The front wall of a small water tank has to let the operator look in. It stands on the tank's floor between side posts 730 mm apart, is as high as they are (155 mm), and is welded to both, watertight. From the middle of its lower edge, a clear pane 646 mm wide and 5 mm thick, its lower corners rounded to a 12 mm radius, spans 55 to 151 mm up, on a foam seal that works at 2 mm; a flat frame holds the pane by M4 screws, nine evenly spaced at 48 mm up between x = ±331.5 mm, and one more on each side at 96 and at 144 mm. The pane grows up to 0.5 mm a side in warm water, which stands 140 mm deep, and 200 walls are made a year.

The water pushes on the whole wall with only about 70 N, so the window sets the thickness. Pane and foam need a pocket 5 + 2 = 7 mm deep, and a 10 mm plate leaves a 3 mm lip behind it for the foam to seal on.

The pocket is on the wet side, where the water presses the pane onto its seal. At each side it is 1.5 mm wider than the pane, three times what the pane grows.

The opening is 606 x 80 mm and runs out through the upper edge, so no bar crosses the view. Thirteen M4 threads are tapped from the wet side, 6.2 mm deep and blind, because a through hole would leak.

Aluminium 6061 welds to the posts. The outline and notch are laser-cut, the pocket is milled, and the edges are chamfered 0.3 mm to hold the powder coat.

The model, in build123d:

```python
"""Tank front. z = 0 is the wet side: there the pane lies in a rebate, and the water presses it on its gasket."""

from build123d import *

PITCH = {2: 0.4, 2.5: 0.45, 3: 0.5, 4: 0.7, 5: 0.8, 6: 1, 8: 1.25}
GASKET_GAP = 2
TANK_W = 790
TANK_H = 155
TANK_SIDE = 30
TANK_PLATE = 10
WINDOW_W = 606
WINDOW_H = 80
PANE_DROP = 4
PANE_T = 5
PANE_LAP = 20
PANE_PLAY = 1.5
REBATE_CORNER = 10
FRAME_RIM = 14
FRAME_SCREW = 4
FRAME_THREAD = 6.2
FRAME_SCREWS = (9, 3)
DOWN = (Align.CENTER, Align.CENTER, Align.MAX)
FLIP = Rot(180, 0, 0)


def tapped_hole(d, depth):
    """A blind thread, drilled two pitches deeper, at each place of the part being built."""
    Cylinder(d / 2, depth, align=DOWN, mode=Mode.SUBTRACT)
    Cylinder((d - PITCH[d]) / 2, depth + 2 * PITCH[d], align=DOWN, mode=Mode.SUBTRACT)


TANK_INSIDE = TANK_W - 2 * TANK_SIDE


def tank_wall_outline(window):
    with BuildSketch() as outline:
        Rectangle(TANK_INSIDE, TANK_H, align=(Align.CENTER, Align.MIN))
        if window:
            with Locations((0, TANK_H)):
                Rectangle(WINDOW_W, WINDOW_H, align=(Align.CENTER, Align.MAX), mode=Mode.SUBTRACT)
    return outline.sketch


SILL, PANE_TOP, REBATE_DEPTH = TANK_H - WINDOW_H, TANK_H - PANE_DROP, PANE_T + GASKET_GAP


def round_opening(beside, below, top, corner):
    """The window's opening, grown at the sides and the sill, with round lower corners."""
    with BuildSketch() as outline:
        with Locations((0, SILL - below)):
            Rectangle(WINDOW_W + 2 * beside, top - SILL + below, align=(Align.CENTER, Align.MIN))
        fillet(outline.vertices().group_by(Axis.Y)[0], corner)
    return outline.sketch


def frame_screw_places(z):
    x, low = WINDOW_W / 2 + PANE_LAP + PANE_PLAY + FRAME_RIM / 2, SILL - PANE_LAP - FRAME_RIM / 2
    across, up = FRAME_SCREWS
    sill = [(x * (2 * k / (across - 1) - 1), low) for k in range(across)]
    sides = [(side * x, low + k * (PANE_TOP - FRAME_RIM / 2 - low) / (up - 1)) for side in (-1, 1) for k in range(1, up)]
    return [Pos(*at, z) for at in sill + sides]


with BuildPart() as wall:
    extrude(tank_wall_outline(True), TANK_PLATE)
    extrude(round_opening(PANE_LAP + PANE_PLAY, PANE_LAP, TANK_H, REBATE_CORNER), REBATE_DEPTH, mode=Mode.SUBTRACT)
    with Locations(*[place * FLIP for place in frame_screw_places(0)]):
        tapped_hole(FRAME_SCREW, FRAME_THREAD)

result = wall.part
```
